Each robot has two flipper-shaped arms of thin plastic, and each needs a flat inner member that joins the covers to the shoulder. That makes 3,000 a year. Origin: the shoulder axis, with -y toward the tip, in mm.

The shoulder's brass hub has a 19 mm boss that passes through, and a 48 mm flange with three M3 threads on a 42 mm circle, at 30, 150 and 270 degrees. An M5 screw at (0, -45) clamps the pin that limits the swing. Screws of 2.9 mm pass through for the main covers at (0, 56) and (±26, -52), and for the tip cover at (±18, -84) and (0, -135).

Inside the covers there is room for 74 to each side, 74 upward and 190 toward the tip, except for a post 11.4 mm across at (0, -170), where a screw joins the two halves of the covers: on the centreline the room ends at 164. A clutch limits the turning load to about 1 N m, but nothing limits a sideways push: allow 65 N at the tip, 199 from the axis.

The sideways push sizes this part. At the flange's edge, 24 mm from the axis, it bends the plate with 65 x 175 = 11,400 N mm. There the plate is 70 mm wide. At 3.04 mm thick its section modulus is 108 mm³, so the stress is about 105 MPa, well below what 6061-T6 yields at. The next gauge down, 1.9 mm, would see 270 MPa, which is about where this alloy yields.

The outline follows the moment. It is 72 mm across near the shoulder and narrows to 18 mm at the tip, 145 mm out. At the other end it reaches 66 mm, just past the upper cover screw. All corners have a radius of 8 mm.

A 19.25 mm hole centres the plate on the hub's boss, and every screw hole is plain. It needs no bends and no threads, so it is laser-cut and then anodised all over without masking.

The model, in CadQuery:

```python
"""Arm spine."""

import math
import cadquery as cq

PLATE = 3.04
M3 = 3.4
M5 = 5.5
ARM_HUB_D = 19
ARM_HUB_PCD = 42
SPINE = ((9, -145), (34, -70), (36, 10), (9, 66))
ARM_STOP_R = 45
COVER_SCREWS, TIP_SCREWS = ((0, 56), (-26, -52), (26, -52)), ((-18, -84), (18, -84), (0, -135))
TRUNNION_SCREWS = (30, 150, 270)


def polar(radius, degrees):
    return radius * math.cos(math.radians(degrees)), radius * math.sin(math.radians(degrees))


def circle_of(diameter, angles):
    return [polar(diameter / 2, a) for a in angles]


ARM_HUB_SCREWS = circle_of(ARM_HUB_PCD, TRUNNION_SCREWS)


def make_arm_spine():
    return (
        cq.Workplane("XY")
        .polyline([*SPINE, *((-x, y) for x, y in SPINE[::-1])])
        .close()
        .extrude(PLATE)
        .edges("|Z")
        .fillet(8)
        .faces(">Z")
        .workplane(origin=(0, 0, PLATE))
        .pushPoints([(0, 0)])
        .hole(ARM_HUB_D + 0.25)
        .pushPoints([(0, -ARM_STOP_R)])
        .hole(M5)
        .pushPoints([*COVER_SCREWS, *TIP_SCREWS, *ARM_HUB_SCREWS])
        .hole(M3)
    )


result = make_arm_spine()
```
